A belt conveyor is driven through its tail drum, and this shaft carries that drum. Places are distances from the belt's middle.

The drum's two end discs have 35.3 mm bores and outer faces at 305 mm. They must be fixed to the shaft for good. Two pillow blocks with 30 mm bores are centred at 342 mm; their inner rings reach from 326 to 364 mm and lock with their own grub screws. On the left only, a 50 mm wide V-belt pulley is centred at 403 mm. It is held by a taper bush with a 28 mm bore and a keyway for an 8 × 7 key. A guard's inner face is at 438.5 mm.

The pulley brings 235 N m, or 400 N m in a jam, and its belts pull sideways with about 3 kN. The conveyor belt pulls 3.5 kN. Make 300 a year.

The discs are welded on, so I choose S355, which needs no preheating at this size as C45 would. The shaft is turned from bar at both ends and is 803 mm long.

The middle is 35 mm in diameter to fill the discs' bores. It steps down to 30 mm journals at 320 mm, 6 mm before the bearing rings, so the rings can be set along the shaft before they are locked. The discs pass over the journals.

The pulley overhangs its bearing by 61 mm. In the 30 mm journal that gives 3,000 × 61 / 2,651 = 69 MPa in bending, and 235,000 / 5,301 = 44 MPa in torsion.

From 378 to 428 mm on the left the shaft is 28 mm for the bush, with a keyseat 8 wide, 40 long and 4 deep. A jam twists this keyed section with 400,000 / 3,980 = 100 MPa. The right end has no pulley and stops at 375 mm, 11 mm past its ring.

CAD program (CadQuery, mm):

```python
"""Tail shaft."""

import math
import cadquery as cq

SHAFT_D = 35
JOURNAL_D = 30
SHAFT_END = 375
SHOULDER_X = 320
CENTRE_D = 6
SLIP = 0.02  # off a shaft that slides into a ring or hub
KEY_W = 8
KEY_H = 7
KEY_L = 40
KEY_SEAT = 4
PULLEY_W = 50
PULLEY_X, PULLEY_BORE = 403, 28


def tan(angle):
    return math.tan(math.radians(angle))


def shaft_end(r, z):
    """A chamfer and a centre hole."""
    return [(r, z - 1.5), (r - 1.5, z), (CENTRE_D / 2, z), (0, z - CENTRE_D / 2 / tan(30))]


r, seat = (JOURNAL_D - SLIP) / 2, (PULLEY_BORE - SLIP) / 2
shoulder, tip = PULLEY_X - PULLEY_W / 2, PULLEY_X + PULLEY_W / 2
middle = [(SHAFT_D / 2, SHOULDER_X - 2.5), (r, SHOULDER_X)]
plain = shaft_end(r, SHAFT_END)
keyed = [(r, shoulder), (seat, shoulder), *shaft_end(seat, tip)]
right = middle + plain
left = [(radius, -z) for radius, z in middle + keyed]

bar = (
    cq.Workplane("XZ")
    .polyline(left[::-1] + right)
    .close()
    .revolve(360, (0, 0, 0), (0, 1, 0))
)
keyway = (
    cq.Workplane("XZ", origin=(0, PULLEY_BORE / 2 - KEY_SEAT, -PULLEY_X))
    .slot2D(KEY_L, KEY_W, 90)
    .extrude(-KEY_H)
)

result = bar.cut(keyway)
```
